The lower edge of a mobile robot's plastic side skirt must be kept off the drive wheel when somebody knocks it. The support hangs from a 30 mm square steel tube with 4 mm corner radii, whose underside is 171 mm above the floor. It holds the skirt's inturned bottom flange with one M4 screw from below. That screw is 21 mm outside the tube's outer face. There the flange's upper side is 53.5 mm above the floor, and it rises outward by 3°. The wheel's cut-out in the skirt begins 14 mm to one side of the screw. A knock pushes inward with 50 N. Indoor use, 1,200 a year.

The knock comes square to the skirt, so I set a 2 mm sheet on edge in that direction, where it is stiffest. The web's top edge is 24 mm long and is welded under the tube. Its outer 4 mm lie under the tube's rounded corner, so I count on 20 mm. With 50 N at a lever of about 118 mm, the weld line sees 5.9 N m, or 44 MPa on 20 × 2 mm, far below the steel's yield of 235 MPa.

One fold at the bottom makes the foot. It is tilted by 3° to lie flat on the flange, and a 5.4 mm hole takes a pressed-in M4 nut, since nobody can reach a loose one. The foot ends 10 mm from the screw on one side and the web's outer face is 12 mm away on the other, so both stay short of the wheel's cut-out.

The web leans outward from the tube to the flange, with rounded corners. S235, laser-cut and folded, then coated with the frame.

CAD program (CadQuery, mm):

```python
"""Skirt stay. Hangs edge on under a sill tube; a side skirt's underside is screwed to its foot.
The floor is z = 0, the screw is at x = 0, the tube's outer face is y = 12, and outward is -y."""

import math
import cadquery as cq

FLOOR_GAP = 50
RIM_Z = 140
SKIRT_WALL = 3
SKIRT_DRAFT = 3
WHEEL_NOTCH = 110
STAY_SCREWS, STAY_FOOT = [(i * (WHEEL_NOTCH + 14), -9) for i in (-1, 1)], 10  # a side skirt's lower edge is held on both sides of its wheel
TUBE = 30
CASTER_H = 156
CAP_H = 15
SILL_Z = CASTER_H + CAP_H + TUBE / 2
BEAM_UNDER = SILL_Z - TUBE / 2
CLINCH_HOLE = {4: 5.4, 5: 6.4}
SHEET = 2
BAND_BACK = 12
LIGHT_FLANGE = 18


def sill(over=0):
    """The plane of a skirt's underside, which rises outward by the draft."""
    y, z = math.sin(math.radians(SKIRT_DRAFT)), math.cos(math.radians(SKIRT_DRAFT))
    return cq.Plane(origin=(0, over * y, FLOOR_GAP + over * z), xDir=(1, 0, 0), normal=(0, y, z))


seat, toe = sill(SKIRT_WALL), -LIGHT_FLANGE
section = cq.Plane(origin=seat.origin, xDir=(1, 0, 0), normal=-seat.yDir)

# the folded sheet; its bend has an inner radius of one thickness
sheet = (
    cq.Workplane(section)
    .moveTo(-STAY_FOOT, 0)
    .lineTo(STAY_FOOT - SHEET, 0)
    .tangentArcPoint((STAY_FOOT + SHEET, 2 * SHEET), relative=False)
    .lineTo(STAY_FOOT + SHEET, BEAM_UNDER)
    .lineTo(STAY_FOOT, BEAM_UNDER)
    .lineTo(STAY_FOOT, 2 * SHEET)
    .tangentArcPoint((STAY_FOOT - SHEET, SHEET), relative=False)
    .lineTo(-STAY_FOOT, SHEET)
    .close()
    .extrude(2 * TUBE, both=True)
)

# the stay's outline, seen from the side
outline = (
    cq.Workplane("YZ")
    .polyline([
        (toe, FLOOR_GAP),
        (0, FLOOR_GAP),
        (0, FLOOR_GAP + 15),
        (BAND_BACK + 24, BEAM_UNDER - 20),
        (BAND_BACK + 24, BEAM_UNDER),
        (BAND_BACK, BEAM_UNDER),
        (toe, RIM_Z - 30),
    ])
    .close()
    .extrude(2 * TUBE, both=True)
    .edges("|X and (not <Z) and (not >Z)")
    .fillet(10)
)

screw_hole = (
    cq.Workplane(sill(8))
    .center(0, STAY_SCREWS[0][1])
    .circle(CLINCH_HOLE[4] / 2)
    .extrude(-8)
)

result = sheet.intersect(outline).cut(screw_hole)
```
